- Backs the soft safety bumper at one end of a warehouse vehicle, and closes the opening in the outer skin behind it.
- Datum: vehicle's middle, x toward this end, z from the ground, mm.
- Base plate: top at z = 27, with the same outline as the skin's inside.
- Skin's inside: sides y = ±322, corners of two R37 rounds with a 30 degree facet between, bow R482 about x = −34.
- Skin's opening: z 32 to 53, from x = 264 round the end. Skin goes on above to z = 65 and below to z = 22, where it is welded to the base plate.
- Bumper: its foot fills the skin's opening to 0.2 mm above and below, and lies against the rail. It is held by M4 screws, which thread into a steel strip inside it, at z = 42.5, at ±4.5, ±14, ±22.5 and ±33 degrees about the bow's centre. A cable bush for an 8 mm hole sits at 11.3 degrees.
- A cross wall stands at x = 245.
- Load: a bump at 0.3 m/s, about 2 kN.
- 2,000 a year.

A continuous backing is needed right round the end, so the rail is one strip of 3 mm S235, laser-cut flat and rolled to the bow and both corners. It can be welded to the base plate and to the skin.

It stands on the base plate and reaches z = 62. That is 35 mm high: it laps the skin by 9 mm above the opening and by 5 mm below. Above, it is welded to the skin from inside, along its top edge, where 3 mm of skin stand over it. Below, it gets no weld to the skin: that lap can be reached only through the opening, where a weld would hold off the bumper's foot. There the base plate, to which both are welded, ties them together. Its ends run back to x = 255, 9 mm past the opening and 10 mm short of the cross wall.

The eight screw holes are 4.5 mm and plain, so the screws go in from inside and pull the bumper against the rail. They are drilled in a jig after rolling, when their bearings are true. The 8 mm hole takes the cable's bush.

The model, in build123d:

```python
"""Bumper rail."""

from collections import namedtuple
from math import asin, atan2, cos, degrees, radians, sin, sqrt
from build123d import *

HALF_WIDTH = 325
NOSE_R, NOSE_CENTRE = 485, -34  # each end is bowed about a point behind the middle
CORNER_R, CORNER_X, FACET_ANGLE = 40, 275, 30
BUMPER_Z = (34, 51)
SWITCH_CABLE_Y = 95
SWITCH_HOLE = 8
BEAD_T = 2
STRIP_ANGLES = (4.5, 14, 22.5, 33)
FLOOR_Z = 27
BAND_T = 3
WELD_GAP = 0.1
RAIL_X, RAIL_TOP = 255, 62
FRAME_INSET = BAND_T + WELD_GAP
SWITCH_ANGLE = degrees(asin(SWITCH_CABLE_Y / NOSE_R))
BUMPER_MID = sum(BUMPER_Z) / 2
STRIP_INSET = FRAME_INSET - BEAD_T - BAND_T
PITCH = {3: 0.5, 4: 0.7, 5: 0.8, 6: 1, 8: 1.25}
CLEARANCE = {3: 3.4, 4: 4.5, 5: 5.5, 6: 6.6, 8: 9}
COUNTERBORE = {5: (10, 5.5), 6: (11, 7), 8: (14, 9)}
COUNTERSINK = 2.24  # ISO 10642 head, times the thread
Holes = namedtuple("Holes", "kind size depth face places")


def top(z):
    return Plane.XY.offset(z)


def polar(r, angle, about=(0, 0)):
    return about[0] + r * cos(radians(angle)), about[1] + r * sin(radians(angle))


def radial(angle, r, z):
    """A plane that looks out of the bowed end, with its y up."""
    return Plane((*polar(r, angle, (NOSE_CENTRE, 0)), z), x_dir=(*polar(1, angle + 90), 0), z_dir=(*polar(1, angle), 0))


STRIP_THREADS, BUMPER_HOLES = ([Holes(kind, 4, BAND_T, radial(s * angle, NOSE_R - inset, BUMPER_MID), [(0, 0)]) for angle in STRIP_ANGLES for s in (-1, 1)] for kind, inset in (("tapped", STRIP_INSET), ("clear", FRAME_INSET)))


def drill_depth(holes):
    """How deep the tap drill of a blind hole goes."""
    return holes.depth + 3 * PITCH[holes.size]


def drill(*tables):
    """Cuts the holes into the part that is being built."""
    for holes in tables:
        kind, size, depth, face, places = holes
        d = CLEARANCE[size] if kind in ("clear", "sunk", "bored") else size
        with Locations(*[face.location * Pos(*place) for place in places]):
            Cylinder(d / 2, depth, align=HANGING, mode=Mode.SUBTRACT)
            if kind == "blind":
                Cylinder((size - PITCH[size]) / 2, drill_depth(holes), align=HANGING, mode=Mode.SUBTRACT)
            if kind == "short":
                with Locations((0, 0, -depth)):
                    Cone(0, d / 2, 0.3 * d, align=HANGING, mode=Mode.SUBTRACT)
            if kind == "sunk":
                Cone(0, COUNTERSINK * size / 2, COUNTERSINK * size / 2, align=HANGING, mode=Mode.SUBTRACT)
            if kind == "bored":
                Cylinder(COUNTERBORE[size][0] / 2, COUNTERBORE[size][1], align=HANGING, mode=Mode.SUBTRACT)


HANGING = (Align.CENTER, Align.CENTER, Align.MAX)


def corner_centres():
    """Centres of the two rounds at a corner, and the bearing at which the bowed end begins."""
    first = (CORNER_X, HALF_WIDTH - CORNER_R)
    dx, dy = first[0] - NOSE_CENTRE, first[1]
    along = dx * cos(radians(FACET_ANGLE)) - dy * sin(radians(FACET_ANGLE))
    facet = -along + sqrt(along**2 - dx**2 - dy**2 + (NOSE_R - CORNER_R) ** 2)
    second = polar(facet, -FACET_ANGLE, first)
    return first, second, degrees(atan2(second[1], second[0] - NOSE_CENTRE))


def plan(inset, z, start=-40, wider=0):
    """The front half of the body from above, drawn in by inset; wider runs the corner facets further out."""
    first, second, bearing = corner_centres()
    first, r, facing = polar(-wider, -FACET_ANGLE, first), CORNER_R - inset, 90 - FACET_ANGLE
    side = [(start, first[1] + r), polar(r, 90, first), polar(r, facing, first), polar(r, facing, second), polar(r, bearing, second)]
    with BuildSketch(top(z)) as sketch:
        with BuildLine():
            for s in (1, -1):
                a, b, c, d, e = [(x, s * y) for x, y in side]
                Line(a, b)
                RadiusArc(b, c, s * r)
                Line(c, d)
                RadiusArc(d, e, s * r)
            RadiusArc(side[-1], e, NOSE_R - inset)
            Line(side[0], a)
        make_face()
    return sketch.sketch


def through_bow(tables):
    """The same holes, run out through the hollow side of a rolled strip."""
    return [holes._replace(depth=2 * BAND_T) for holes in tables]


with BuildPart() as part:
    extrude(plan(FRAME_INSET, FLOOR_Z, start=RAIL_X), amount=RAIL_TOP - FLOOR_Z, dir=(0, 0, 1))
    extrude(plan(FRAME_INSET + BAND_T, FLOOR_Z, start=RAIL_X - 5), amount=RAIL_TOP - FLOOR_Z, dir=(0, 0, 1), mode=Mode.SUBTRACT)
    with Locations(radial(SWITCH_ANGLE, NOSE_R - FRAME_INSET, BUMPER_MID)):
        Cylinder(SWITCH_HOLE / 2, 20, mode=Mode.SUBTRACT)
    drill(*through_bow(BUMPER_HOLES))

result = part.part
```
